- U-shaped carrier that turns about the vertical and holds a tilting frame between two heads.
- Datum: crossing of the axes; x along the tilt axis, z up.
- Spindle: face at z −1,125, 290 across, pilot 149.8 × 8 high, ten M16 on a 210 circle. Cables rise through its 70 mm bore and must reach both heads.
- Bearing cartridges: 229.7 diameter, flanges seated at x ±645, eight M8 on a 262 circle.
- Motors: 340 diameter, from x 689 outward to 815 right and 933 left.
- The frame's moving parts reach x ±605 and sweep 793 radius about the tilt axis.
- Stow pins need 25 mm bush seats at x ±613, y −155, z +50.
- An arch stands at x ±695, z +215, on four M8 per side, 88 square.
- Each head's outer end takes a cover on twelve M6 on a 358 circle.
- Under the hub hang a seal ring, four M6 on a 412 circle, and the socket block of a third stow pin, two M8 set 42 apart at 206.5 radius, 35° clockwise from +x seen from above.
- A motor plug box, 30 thick, stands on the left arm's inner face at y −120, z −560, on four M5, 136 square; the frame reaches only x −548 there. Two M25 cable glands leave the right arm's outer face at y ±60, z −215.
- Dowels: one of 12 mm on the spindle's screw circle, two of 8 mm on each cartridge's.
- Fixed parts around it begin at 990 radius.
- Loads: 3 kN m drive torque, 6 kN m rocking, 6 kN weight.
- 12 a year.

Everything here turns and reverses, so mass costs torque, while the 6 kN m rocking moment asks for stiffness. A hollow section in cast A356 gives both, and one core leaves the way for the cables. Sand casting suits 12 a year.

Main walls are 20 mm. The beam is 472 mm deep and the arms narrow to 364 mm. The hub's floor is 35 mm thick, and the rocking moment puts 4 × 6,000 / (10 × 0.21) = 11.4 kN on the worst M16 screw. Two bulkheads, 14 mm at their thinnest, cross the beam at x ±150 and brace that floor. Windows of 130 mm let the cables through.

A 280 mm opening above the hub gives access to the screws. Its rim lies 865 mm below the tilt axis, 72 mm clear of the frame's sweep.

The left head is 118 mm longer for its motor and rests on a gusset. Outer faces have 1.5° of draft. Both heads are bored and the hub is faced after casting.

The model, in CadQuery:

```python
"""Yoke."""

import math
import cadquery as cq

UP, DOWN = (0, 0, 1), (0, 0, -1)
PITCH = {3: 0.5, 4: 0.7, 5: 0.8, 6: 1, 8: 1.25, 10: 1.5, 12: 1.75, 16: 2, 20: 1.5, 22: 1.5, 25: 1.5}
CLEARANCE = {3: 3.4, 4: 4.5, 5: 5.5, 6: 6.6, 8: 9, 10: 11, 12: 13.5, 16: 17.5}
DRILL_POINT = 0.3  # of the diameter, 118 degrees
DRAFT, CAST_R = 1.5, 6
EDGE_BREAK = 0.5  # on cut edges that a hand meets, where the piece is too large to tumble
DOWEL = "ISO2338"  # its holes are reamed through both pieces once the axis is set


def tan(degrees):
    return math.tan(math.radians(degrees))


def polar(radius, degrees):
    return radius * math.cos(math.radians(degrees)), radius * math.sin(math.radians(degrees))


def circle(pcd, count, z, start=0):
    return [(*polar(pcd / 2, start + 360 * k / count), z) for k in range(count)]


def mouth(at, way):
    """The place of a screw or drill at `at` that points along `way`."""
    return cq.Location(cq.Plane(cq.Vector(at), None, cq.Vector(way) * -1))


def hole_shape(d, depth, kind, sink):
    r = d / 2
    wall = [(sink / 2, 0), (r, r - sink / 2)] if sink else [(r, 0)]
    if kind == "tapped":
        core, drilled = (d - PITCH[d]) / 2, depth + 2 * PITCH[d]
        wall += [(r, -depth), (core, -depth), (core, -drilled), (0, -drilled - 2 * core * DRILL_POINT)]
    else:
        wall += [(r, -depth), (0, -depth)]
    return cq.Workplane("XZ").polyline([(0, 0), *wall]).close().revolve(360, (0, 0, 0), (0, 1, 0)).solids().val()


def holes(at, way, d, depth, kind="through", sink=0):
    """kind: through, reamed, reamed blind, tapped or tapped through. sink: across a countersink."""
    shape = hole_shape(d, depth, kind, sink)
    return cq.Compound.makeCompound([shape.moved(mouth(p, way)) for p in at])


class Bolts:
    """A set of screws or dowels: where their heads bear, thread, length and the thickness that they clamp."""

    def __init__(self, at, way, m, length, grip, head="ISO4762"):
        self.at, self.way, self.m = at, way, m
        self.length, self.grip, self.head = length, grip, head

    def below(self, depth):
        return [(cq.Vector(p) + cq.Vector(self.way) * depth).toTuple() for p in self.at]

    def clear(self):
        return holes(self.at, self.way, CLEARANCE[self.m], self.grip)

    def tapped(self):
        depth = math.ceil(self.length - self.grip + 2 * PITCH[self.m])
        return holes(self.below(self.grip), self.way, self.m, depth, "tapped")

    def reamed(self):
        return holes(self.at, self.way, self.m, self.grip, "reamed")

    def seat(self):
        """The holes that dowels are pressed into."""
        return holes(self.below(self.grip), self.way, self.m, self.length - self.grip + 3, "reamed blind")


def lead_in(d, at, way):
    """The chamfer at the mouth of a milled bore."""
    return holes([at], way, d - 2, 3, sink=d + 2)


def both_sides(corners):
    return corners + [(-x, z) for x, z in corners[::-1] if x]


def beside(path, distance):
    """A path of straight lines, moved to its left."""
    ways = [(cq.Vector(*b) - cq.Vector(*a)).normalized() for a, b in zip(path, path[1:])]
    lefts = [cq.Vector(-w.y, w.x) for w in ways]
    mitres = [lefts[0], *((a + b) * (1 / (1 + a.dot(b))) for a, b in zip(lefts, lefts[1:])), lefts[-1]]
    return [(x + distance * m.x, y + distance * m.y) for (x, y), m in zip(path, mitres)]


def inset(corners, distance):
    return beside([corners[-1], *corners, corners[0]], distance)[1:-1]


def barrel(d, low, high, place=cq.Location()):
    """A cylinder along the z of its place."""
    return cq.Workplane(cq.Plane(place)).workplane(offset=low).circle(d / 2).extrude(high - low)


def drafted(corners, depth, draft=DRAFT):
    """A casting's prism along y, widest at its parting y = 0, or narrowest there if the draft is negative."""
    inward = inset(corners, depth * tan(draft))
    wires = [cq.Wire.makePolygon([(x, y, z) for x, z in ps], close=True)
             for ps, y in ((inward, -depth), (corners, 0), (inward, depth))]
    return cq.Workplane(obj=cq.Solid.makeLoft(wires, True))


AXIS_Z = 2150  # all three axes cross here
HOME = cq.Location()
TO_RIGHT, TO_LEFT = [cq.Location((0, 0, 0), (0, 1, 0), a) for a in (90, -90)]  # lay z along the tilt axis
HALF_TURN = cq.Location((0, 0, 0), (0, 0, 1), 180)
FOOT_D = 1200
STAR_T = 0.8
LUG_T = 1
LUG_BOLT = Bolts([(0, 0, STAR_T + LUG_T)], DOWN, 8, 16, STAR_T + LUG_T)  # base, yoke and frame have earth points, wired through the slip rings
HUB_FACE = 1025
HUB_PILOT = 150
HUB_T = 35
SEAL_RING_T = 8
SEAL_RING_Z = HUB_FACE - SEAL_RING_T
YOKE_BOLTS = Bolts(circle(210, 10, HUB_FACE + HUB_T), DOWN, 16, 60, HUB_T)
YOKE_DOWEL = Bolts(circle(210, 1, HUB_FACE + HUB_T, 198), DOWN, 12, 50, HUB_T, DOWEL)
SEAL_RING_BOLTS = Bolts(circle(412, 4, SEAL_RING_Z), UP, 6, 20, SEAL_RING_T)
AZ_LOCK_TURN = -35
TILT_LOCK_H = 25
TILT_LOCK_Z = 50
SOCKET_X = (193, 220)
SOCKET_Z = 950
SOCKET_BOLTS = Bolts([(sum(SOCKET_X) / 2, y, SOCKET_Z) for y in (-21, 21)], UP, 8, 90, HUB_FACE - SOCKET_Z)
AZ_SOCKET = cq.Location((0, 0, 0), (0, 0, 1), AZ_LOCK_TURN)
BUSH_D, BUSH_L, BUSH_X = 25, 22, 613
YOKE_DEPTH, ARM_DEPTH, YOKE_WALL = 472, 364, 20
YOKE_LOW, YOKE_FLOOR, YOKE_KNEE, THROAT_KNEE, ARM_TOP = 1030, 1281, 1340, 1428, 1900
YOKE_LOW_X, YOKE_KNEE_X, ARM_OUT, ARM_IN, THROAT_X = 672, 841, 809, 608, 455
CONE_D, CONE_TOP_D, HUB_BOSS_D = 630, 524, 520
HEAD_D, RIGHT_FACE, LEFT_FACE = 376, 815, 933
GUSSET_W, GUSSET_LOW = 180, 1880
ARCH_PAD_X, ARCH_PAD_W, ARCH_PAD_Z = 695, 120, 2365
HATCH_D, HATCH_PAD_D, HATCH_Z, HATCH_T = 280, 350, 1285, 4
BULKHEAD_X, BULKHEAD_T, BULKHEAD_DRAFT, BULKHEAD_WAY, BEAM_RUN = 150, 14, 0.5, 130, 1160  # two walls across the beam brace the hub's floor; the cables pass through them
HATCH_BOLTS = Bolts(circle(316, 6, HATCH_Z + HATCH_T), DOWN, 6, 16, HATCH_T, "ISO7380")
LOOP_M, LOOP_Y, LOOP_Z = 25, 60, 1935  # the glands of two cables that leave the right arm and loop to the outer end of its head
ARM_GLANDS = [mouth((ARM_OUT - LOOP_Y * tan(DRAFT), side * LOOP_Y, LOOP_Z), (-1, -side * tan(DRAFT), 0)) for side in (-1, 1)]
YOKE_EARTH = cq.Location((0, 0, 0), (0, 0, 1), 18) * cq.Location((128, 0, HUB_FACE + HUB_T), (0, 0, 1), 90)  # under the hatch
ARCH_PAD_EYES = holes([(x, 0, ARCH_PAD_Z) for x in (-ARCH_PAD_X, ARCH_PAD_X)], DOWN, 16, YOKE_WALL, "tapped through")  # for lifting eyes
MOTOR_BOX_T = 30
MOTOR_BOX_Y = -120
MOTOR_BOX_Z = 1590
MOTOR_BOX_AT = cq.Location(cq.Plane(cq.Vector(MOTOR_BOX_Y * tan(DRAFT) - ARM_IN, MOTOR_BOX_Y, MOTOR_BOX_Z),
                                    cq.Vector(UP), cq.Vector(1, -tan(DRAFT), 0)))
MOTOR_BOX_BOLTS = Bolts([(x, y, MOTOR_BOX_T) for x in (-68, 68) for y in (-68, 68)], DOWN, 5, 40, MOTOR_BOX_T, "ISO7380")
MOTOR_BOX_PORT = holes([(0, 0, 0)], DOWN, 32, YOKE_WALL + 1)
TRUNNION_END = 688
SEAT = 645
CARTRIDGE_FACE = 668
CARTRIDGE_D = 230
SEAT_D = 296
TILT_STATOR_D = 340
STATOR_FLOOR, ARM_WAY = TRUNNION_END, (664, 735)  # between these the head is open to its arm
COVER_T = 12
RIGHT_COVER_T = 10
CARTRIDGE_BOLTS = Bolts(circle(262, 8, CARTRIDGE_FACE, 22.5), DOWN, 8, 40, CARTRIDGE_FACE - SEAT)
CARTRIDGE_DOWELS = Bolts(circle(262, 2, CARTRIDGE_FACE), DOWN, 8, 40, CARTRIDGE_BOLTS.grip, DOWEL)
COVER_BOLTS, RIGHT_COVER_BOLTS = (Bolts(circle(358, 12, face + t, 15), DOWN, 6, 25, t, head)
                                  for face, t, head in ((LEFT_FACE, COVER_T, "ISO4762"), (RIGHT_FACE, RIGHT_COVER_T, "ISO10642")))
SET_SCREW_X, SET_SCREW_L = 840, 16  # two steady the long stator
STATOR_SET_SCREWS = [Bolts([(*polar(TILT_STATOR_D / 2 - 0.075 + SET_SCREW_L, a), SET_SCREW_X)], (*polar(-1, a), 0), 8, SET_SCREW_L, 0, "ISO4026") for a in (247.5, 292.5)]
FRAME_DEPTH = 260
FRAME_Y = FRAME_DEPTH / 2
BUSH_PLACES = [mouth((side * BUSH_X, -FRAME_Y - TILT_LOCK_H, AXIS_Z + TILT_LOCK_Z), (-side, 0, 0)) for side in (-1, 1)]
HOOP_FOOT_T = 10
HOOP_FOOT_BOLTS = Bolts([(-ARCH_PAD_X + x, y, ARCH_PAD_Z + HOOP_FOOT_T) for x in (-44, 44) for y in (-44, 44)], DOWN, 8, 25, HOOP_FOOT_T)


def in_places(pattern, places):
    return [pattern.moved(place) for place in places]


HEADS = [cq.Location((0, 0, AXIS_Z)) * side for side in (TO_LEFT, TO_RIGHT)]


def yoke_fork(wall):
    """The U with its hub cone; with a wall, the room inside it."""
    top = AXIS_Z - 3 * wall
    shape = both_sides([(YOKE_LOW_X, YOKE_LOW), (YOKE_KNEE_X, YOKE_KNEE), (ARM_OUT, ARM_TOP), (ARM_OUT, AXIS_Z + 100)])
    flank = [(YOKE_DEPTH / 2 - wall, YOKE_LOW - 10), (YOKE_DEPTH / 2 - wall, THROAT_KNEE), (ARM_DEPTH / 2 - wall, ARM_TOP),
             *([(ARM_DEPTH / 2 - wall, top - 60), (ARM_DEPTH / 2 - 2 * wall, top)] if wall else [(ARM_DEPTH / 2, top)])]
    gusset = [(-ARM_OUT + 30, AXIS_Z - 150), (-LEFT_FACE + 8, AXIS_Z - 150), (-LEFT_FACE + 8, AXIS_Z - HEAD_D / 2 + 6), (-ARM_OUT + 30, GUSSET_LOW - 22)]
    if wall:
        cone = [(0, YOKE_LOW + 8 + wall), (CONE_D / 2 - wall, YOKE_LOW + 8 + wall),
                (CONE_TOP_D / 2 - wall, YOKE_FLOOR - 10 - wall), (0, YOKE_FLOOR - 10 - wall)]
    else:
        cone = [(0, HUB_FACE), (HUB_BOSS_D / 2, HUB_FACE), (CONE_D / 2, YOKE_LOW + 2), (CONE_TOP_D / 2, YOKE_FLOOR - 10), (0, YOKE_FLOOR - 2)]
    return (
        drafted(inset(shape, wall), YOKE_DEPTH / 2 + 5)
        .intersect(cq.Workplane("YZ").polyline(both_sides(flank)).close().extrude(YOKE_KNEE_X + 10, both=True))
        .union(cq.Workplane("XZ").polyline(cone).close().revolve(360, (0, 0, 0), (0, 1, 0)))
        .union(drafted([(x + 1.7 * wall * (x < -ARM_OUT) + 25 * bool(wall) * (x > -ARM_OUT), z + wall * (z < GUSSET_LOW) / 2) for x, z in gusset], GUSSET_W / 2 - wall))
    )


def yoke_throat(wall):
    return drafted(inset(both_sides([(THROAT_X, YOKE_FLOOR), (ARM_IN, THROAT_KNEE), (ARM_IN, AXIS_Z + 400)]), -wall), CONE_D / 2 + 5, -DRAFT)


def yoke_body():
    pad = drafted([(ARCH_PAD_X + x * ARCH_PAD_W / 2, z) for x, z in ((-1.03, AXIS_Z + 150), (1.03, AXIS_Z + 150), (1.03, ARCH_PAD_Z + 5), (-1.03, ARCH_PAD_Z + 5))],
                  ARCH_PAD_W / 2)
    body = yoke_fork(0)
    for head, face in zip(HEADS, (LEFT_FACE, RIGHT_FACE)):
        body = body.union(barrel(HEAD_D, ARM_IN - 10, face, head))
    return (
        body.union(pad)
        .union(pad.rotate((0, 0, 0), (0, 0, 1), 180))
        .cut(cq.Workplane(origin=(0, 0, ARCH_PAD_Z)).box(2 * FOOT_D, 2 * ARCH_PAD_W, 10, centered=(True, True, False)))
        .cut(yoke_throat(0))
        .union(barrel(HATCH_PAD_D, YOKE_FLOOR - 12, HATCH_Z).edges(">Z").chamfer(2))  # cast so
    )


def yoke_bulkhead():
    """Thinnest at the parting, so that the core leaves its box."""
    way = cq.Workplane("YZ", origin=(0, 0, BEAM_RUN)).circle(BULKHEAD_WAY / 2).extrude(BULKHEAD_T, both=True)
    return drafted(both_sides([(BULKHEAD_T / 2, HUB_FACE), (BULKHEAD_T / 2, YOKE_FLOOR)]), CONE_D / 2, -BULKHEAD_DRAFT).cut(way)


def yoke_room():
    """All that the core leaves open."""
    room = yoke_fork(YOKE_WALL).cut(yoke_throat(YOKE_WALL)).cut(barrel(HUB_BOSS_D - 60, HUB_FACE, HUB_FACE + HUB_T))
    for x in (-BULKHEAD_X, BULKHEAD_X):
        room = room.cut(yoke_bulkhead().translate((x, 0, 0)))
    room = (
        room.faces("|Z")
        .filter(lambda face: abs(face.Center().z - HUB_FACE - HUB_T) < 0.01)
        .edges("not %CIRCLE")
        .fillet(CAST_R)
    )
    for head, face in zip(HEADS, (LEFT_FACE, RIGHT_FACE)):
        room = room.cut(barrel(HEAD_D - 30, ARM_IN, ARM_WAY[0], head)).cut(barrel(HEAD_D - 10, ARM_WAY[1], face, head))
        for d, low in ((CARTRIDGE_D, ARM_IN - 1), (SEAT_D, SEAT), (TILT_STATOR_D, STATOR_FLOOR)):
            room = room.union(barrel(d, low, face, head))
    for side in (-1, 1):  # pockets under the turning arch's pads
        room = room.union(cq.Workplane(origin=(side * ARCH_PAD_X, 0, AXIS_Z))
                          .box(56, 56, ARCH_PAD_Z - YOKE_WALL - AXIS_Z, centered=(True, True, False)))
    return (
        room.union(barrel(HUB_PILOT, HUB_FACE, HUB_FACE + HUB_T + 1))
        .union(barrel(HATCH_D, YOKE_FLOOR - 2 * YOKE_WALL, HATCH_Z))
    )


def burr():
    """What a chamfer takes off the outline of the right arch pad's top face."""
    half = ARCH_PAD_W / 2
    end = 1.03 * half - half * tan(DRAFT)
    plan = both_sides([(end, -half), (1.03 * half, 0), (end, half)])

    def level(z, inward):
        return cq.Wire.makePolygon([(ARCH_PAD_X + x, y, ARCH_PAD_Z + z) for x, y in inset(plan, inward)], close=True)

    around = cq.Workplane(obj=cq.Solid.makeLoft([level(z, -2) for z in (-1, 1)], True))
    return around.cut(cq.Workplane(obj=cq.Solid.makeLoft([level(z, z + EDGE_BREAK) for z in (-1, 1)], True)))


YOKE_HOLES = [YOKE_BOLTS.clear(), YOKE_DOWEL.reamed(), SEAL_RING_BOLTS.tapped(), SOCKET_BOLTS.tapped().moved(AZ_SOCKET), HATCH_BOLTS.tapped(),
              LUG_BOLT.tapped().moved(YOKE_EARTH), *in_places(holes([(0, 0, 0)], DOWN, LOOP_M, YOKE_WALL + 4, "tapped through"), ARM_GLANDS),
              *in_places(CARTRIDGE_BOLTS.tapped(), HEADS), *in_places(CARTRIDGE_DOWELS.seat(), HEADS), COVER_BOLTS.tapped().moved(HEADS[0]), RIGHT_COVER_BOLTS.tapped().moved(HEADS[1]),
              *(holes(b.below(-3), b.way, b.m, SET_SCREW_L + 4, "tapped through", b.m + 3).moved(HEADS[0]) for b in STATOR_SET_SCREWS),
              MOTOR_BOX_BOLTS.tapped().moved(MOTOR_BOX_AT), MOTOR_BOX_PORT.moved(MOTOR_BOX_AT), ARCH_PAD_EYES,
              *in_places(HOOP_FOOT_BOLTS.tapped(), (HOME, HALF_TURN)), *in_places(holes([(0, 0, -2)], UP, BUSH_D, BUSH_L + 4, "reamed blind"), BUSH_PLACES)]
HUB_LEAD_IN = lead_in(HUB_PILOT, (0, 0, HUB_FACE), UP)
STATOR_LEAD_INS = [lead_in(TILT_STATOR_D, (0, 0, face), DOWN).moved(head) for head, face in zip(HEADS, (LEFT_FACE, RIGHT_FACE))]

yoke = yoke_body().cut(yoke_room())
yoke = yoke.cut(burr()).cut(burr().rotate((0, 0, 0), (0, 0, 1), 180))
for pattern in (HUB_LEAD_IN, *STATOR_LEAD_INS, *YOKE_HOLES):
    yoke = yoke.cut(pattern)

result = yoke
```
